A film stretcher has two speeds, and its second speed needs an equal pair of gears, 1:1, at a fixed centre distance of 42 mm. Both gears are this part. Each is fixed for life on a steel sleeve with a seat of 27.04 mm diameter, against a 31 mm shoulder, with 12 mm of length for the teeth. One sleeve slides along its axis to engage the pair, drawn by a hand knob that turns with it, and until then its gear passes beside the other's 31 mm sleeve. The other gears in the train are module 2, cut with the same hobs. Peak torque is 11.5 N m at up to about 330 rpm, greased, under a cover. 400 a year.

At 1:1 and 42 mm the pitch diameter is 42, so module 2 gives 21 teeth and needs no hob of its own. The tips reach 23 mm from the axis; the other sleeve begins at 42 − 15.5 = 26.5, so the sliding gear passes with 3.5 mm to spare.

The tooth force is 11.5/0.021 = 550 N. Over a 12 mm face that bends the teeth to about 70 MPa, which is low for C45. Sliding into mesh wears the tooth ends, so the teeth are induction hardened after hobbing.

Square tooth ends don't slide into mesh reliably: with only 0.2 mm of play between the teeth they butt unless they happen to line up. So both ends of every tooth have a chamfer of 0.5 mm at 45° along the flanks and tip, cut before hardening. That leaves 11 mm of full face and raises the bending stress to about 76 MPa, still low. The chamfers widen the gap that a tooth can enter from 0.2 to about 2.3 mm, out of a pitch of 6.3 mm. Elsewhere the flat ends still meet, so with the motor stopped the knob must be turned as it is drawn, by up to 11°, until the teeth drop in.

The bore is ground to 27 mm, 0.04 under the seat. Under the tooth roots 5 mm of wall remains, too little to spare for a keyway. The press fit alone grips with about 50 MPa, enough for some 80 N m, so no key is needed.

CAD program (CadQuery, mm):

```python
"""Second pinion."""

from math import acos, cos, degrees, radians, sin, tan
import cadquery as cq

MODULE = 2
GEAR_W = 12
SECOND_TEETH = 21
LEAD_IN = 0.5  # chamfer at both ends of every tooth, to slide into mesh; cut before hardening


def polar(r, angle):
    return r * cos(radians(angle)), r * sin(radians(angle))


def spur(teeth, z=0, inset=0):
    """Involute wheel, 20 degrees, with a tooth on +x. Its teeth are 0.1 thin, which gives a pair 0.2 of backlash.
    Flanks and tips are drawn in by inset."""
    pitch = MODULE * teeth / 2
    base, root, tip = pitch * cos(radians(20)), pitch - 1.25 * MODULE, pitch + MODULE - inset
    involute = lambda r: degrees(tan(acos(base / r)) - acos(base / r))
    half = lambda r: 90 / teeth - degrees(0.05 / pitch + inset / base) + involute(pitch) - involute(max(r, base))
    foot = max(base, root + 0.3 * MODULE)
    middle, toe = (foot + tip) / 2, half(foot) + degrees(0.2 * MODULE / root)
    outline = cq.Workplane("XY", origin=(0, 0, z)).moveTo(*polar(root, -toe))
    for k in range(teeth):
        a = 360 * k / teeth
        if k > 0:
            outline = outline.lineTo(*polar(root, a - toe))
        outline = (
            outline.lineTo(*polar(foot, a - half(foot)))
            .threePointArc(polar(middle, a - half(middle)), polar(tip, a - half(tip)))
            .threePointArc(polar(tip, a), polar(tip, a + half(tip)))
            .threePointArc(polar(middle, a + half(middle)), polar(foot, a + half(foot)))
            .lineTo(*polar(root, a + toe))
        )
    return outline.close().val()


sections = ((0, LEAD_IN), (LEAD_IN, 0), (GEAR_W - LEAD_IN, 0), (GEAR_W, LEAD_IN))  # height, inset
pinion = cq.Solid.makeLoft([spur(SECOND_TEETH, z, inset) for z, inset in sections], True)
bore = cq.Workplane("XY").circle(27 / 2).extrude(GEAR_W)

result = cq.Workplane(obj=pinion).cut(bore)
```
